- Turns air pressure into thrust inside a 32 mm steel tube: 0.05 to 1.0 MPa from either side, up to 750 mm/s. Its metal must never touch the bore.
- Datum: the front face, z = 0.
- Rod: shoulder 11.92 mm across at z = 0, pilot 8.97 mm to z = 4.2, M8 x 1 stud to z = 18.4, preloaded to 4.9 kN. A 7 x 1 mm O-ring in the pilot's groove, z = 1.8 to 3.1, seals against the piston's bore. Rear stops add 2.6 kN. The piston is turned to tighten it.
- Rubber seal: sits on 25 mm diameter, 2.4 mm wide.
- Split plastic guide ring: 29 mm inside, 31.8 mm outside, 4 mm wide.
- Bumpers on both faces each pass on 3.3 kN blows. The rear one has a 13.6 mm bore and a 1.5 mm web, kept on by a DIN 471 14 x 1 ring.
- From 5.5 mm behind the rear face, a 16 mm bore limits what sticks out.
- 20,000 pieces a year.

The piston is accelerated at every stroke, so it is aluminium. 6061-T6 yields at about 240 MPa; preload and rear stop together put (4,900 + 2,600) / 39 = 190 MPa on the shoulder.

It is turned from bar, with hub, rim and all grooves cut in one chucking so that they are concentric. At 31.4 mm diameter it clears the bore by 0.3 mm all round, and the guide ring stands 0.2 mm proud of it.

The seal's groove is 25 mm across and 2.7 mm wide. The land ahead of it is 2.5 mm thick because it takes the front bumper's blow; the two lands beside the guide ring are 1 mm.

A 14 mm hub, 7 mm long, carries the rear bumper and its ring, fits the 16 mm bore behind, and gives the M8 thread 12 mm of length. Two 3 mm holes in the rear face, 19 mm apart, take a pin spanner.

The part in CadQuery (millimetres):

```python
"""Piston."""

import cadquery as cq

BORE = 32
EDGE = 0.3
RING_GROOVE_W = 1.1
PISTON_D = BORE - 0.6
PISTON_L = 11.4
SEAL_GROOVE_Z = 2.5  # the land ahead of it takes the front bumper's blow
SEAL_GROOVE_D = 25
SEAL_GROOVE_W = 2.7
WEAR_GROOVE_Z = 6.2
WEAR_GROOVE_D = 29
WEAR_GROOVE_W = 4.2
HUB_D = 14  # hub and groove to DIN 471, 14 x 1
HUB_GROOVE_D = 13.4
HUB_L = 7
PISTON_BORE_D = 9  # H7
PISTON_BORE_L = 6.4  # the thread takes the rest
SPANNER_HOLE_D = 3  # two in the rear face, for a pin spanner
SPANNER_HOLE_L = 3
SPANNER_HOLE_SPAN = 19
REAR_WEB_T = 1.5
STUD_D = 8  # M8 x 1, ISO 261


def band(inner_d, outer_d, z, width):
    """A plain ring or groove."""
    return cq.Workplane("XY", origin=(0, 0, z)).circle(outer_d / 2).circle(inner_d / 2).extrude(width)


piston = (
    cq.Workplane("XY")
    .circle(PISTON_D / 2)
    .extrude(PISTON_L)
    .faces(">Z")
    .edges()
    .chamfer(EDGE)
    .faces(">Z")
    .workplane()
    .circle(HUB_D / 2)
    .extrude(HUB_L)
    .faces("<Z")
    .workplane()
    .cboreHole(STUD_D, PISTON_BORE_D, PISTON_BORE_L)
    .faces("<Z or >Z")
    .edges()
    .chamfer(EDGE)
)

# Grooves of the seal, the wear ring and the bumper's ring
piston = (
    piston.cut(band(SEAL_GROOVE_D, BORE, SEAL_GROOVE_Z, SEAL_GROOVE_W))
    .cut(band(WEAR_GROOVE_D, BORE, WEAR_GROOVE_Z, WEAR_GROOVE_W))
    .cut(band(HUB_GROOVE_D, HUB_D, PISTON_L + REAR_WEB_T, RING_GROOVE_W))
)

# Holes for the pin spanner
piston = piston.cut(
    cq.Workplane("XY", origin=(0, 0, PISTON_L))
    .rarray(SPANNER_HOLE_SPAN, 1, 2, 1)
    .circle(SPANNER_HOLE_D / 2)
    .extrude(-SPANNER_HOLE_L)
)

result = piston
```
